- Sits inside a dirty-water tank. It leads air from a float valve across to the pipe of a suction blower.
- Datum: top of that pipe, on its axis. The pipe is 29.2 across there and 29.6 at 18 lower.
- The float's axis is 64 in front. Its cage is 46 across with its top at the datum's height. A 36 ball floats up and must shut the air off there.
- A separate lid, 2 thick, closes the head from above. A rim under it, 53.8 × 117.8 outside, reaches 2 down into the head. The tank's own lid is 22 above the datum. Under suction the tank's floor can lift the pipe by 3.5 toward it.
- Suction reaches 7 kPa when the ball shuts.
- Foam, detergent and dirt. It must come off the pipe for cleaning.
- One per machine, 2,000 a year.

Air has to turn from one vertical hole to another 64 away, under a lid only 22 above the pipe. I make a shallow trough, 58 × 122 and 16 high, with 2 mm walls and floor. With its lid on, the assembly ends 4 below the tank's lid. When suction lifts the pipe by 3.5, 0.5 of that is left. The trough is 54 wide inside, so even at 12 high it has 648 mm², more than the 452 of a 24 hole.

The hole over the float is 24 across. A 36 ball closes it on its rim, so the floor itself is the valve seat. A collar 3 deep centres the cage round it.

On the other side an 18 mm sleeve pushes onto the pipe. It follows the pipe's taper with 0.06 of squeeze, so it holds by friction and pulls off by hand. PP resists detergent and gives enough for such a fit. Open at the top, the piece comes out of a simple two-part injection mould.

The part in build123d (millimetres):

```python
"""Float head. The duct from the float's seat to the blower's standpipe.

The datum, the top of the blower's pipe on its axis, lies at (-86, -150, 462); y points to the front and z up."""

import math
from build123d import *

TANK_Z = 264
PIPE_TOP = 462
BLOWER = (-86, -150)
FLOAT = (-86, -86)
PIPE_D = (33.2, 29.2)  # a standpipe's foot and top
Z = Vector(0, 0, 1)


def cut(*tools):
    add(list(tools), mode=Mode.SUBTRACT)


def rod(start, way, d, length, end_d=None):
    """A cylinder, or a cone that ends at end_d."""
    plane = Plane(Vector(start), z_dir=way)
    return Solid.make_cone(d / 2, end_d / 2, length, plane) if end_d else Solid.make_cylinder(d / 2, length, plane)


def pad(x, y, width, depth, z0, z1, draft=1.0, radius=0.0):
    """A rib, pad or pocket that is width x depth at z0 and narrows toward z1."""
    loss = abs(z1 - z0) * math.tan(math.radians(draft))
    with BuildPart() as part:
        for z, less in ((z0, 0), (z1, loss)):
            with BuildSketch(Plane((x, y, z))):
                if radius:
                    RectangleRounded(width - 2 * less, depth - 2 * less, radius - less)
                else:
                    Rectangle(width - 2 * less, depth - 2 * less)
        loft(ruled=True)
    return part.part


def pipe_d(z):
    return PIPE_D[0] + (PIPE_D[1] - PIPE_D[0]) * (z - TANK_Z) / (PIPE_TOP - TANK_Z)


def pipe_seat(at, z0, z1, grow=0.0):
    """The standpipe's taper between two heights."""
    return rod((*at, z0), Z, pipe_d(z0) + grow, z1 - z0, pipe_d(z1) + grow)


HEAD = (FLOAT[0], (FLOAT[1] + BLOWER[1]) / 2, 58, FLOAT[1] - BLOWER[1] + 58)  # x, y, width, length
HEAD_TOP = 478
CAGE_D = 46

with BuildPart() as part:
    add(pad(*HEAD, HEAD_TOP, PIPE_TOP, 1, 28))
    cut(pad(*HEAD[:2], HEAD[2] - 4, HEAD[3] - 4, HEAD_TOP, PIPE_TOP + 2, 1, 26))
    add([rod((*BLOWER, PIPE_TOP), -Z, 34.4, 18, 33.8), rod((*FLOAT, PIPE_TOP), -Z, CAGE_D + 4.4, 3, CAGE_D + 4.2)])
    cut(pipe_seat(BLOWER, PIPE_TOP - 18, PIPE_TOP, -0.06), rod((*FLOAT, PIPE_TOP), -Z, CAGE_D, 3, CAGE_D + 0.1))
    cut(*[rod((*at, PIPE_TOP), Z, 24, 2) for at in (BLOWER, FLOAT)])

result = part.part
```
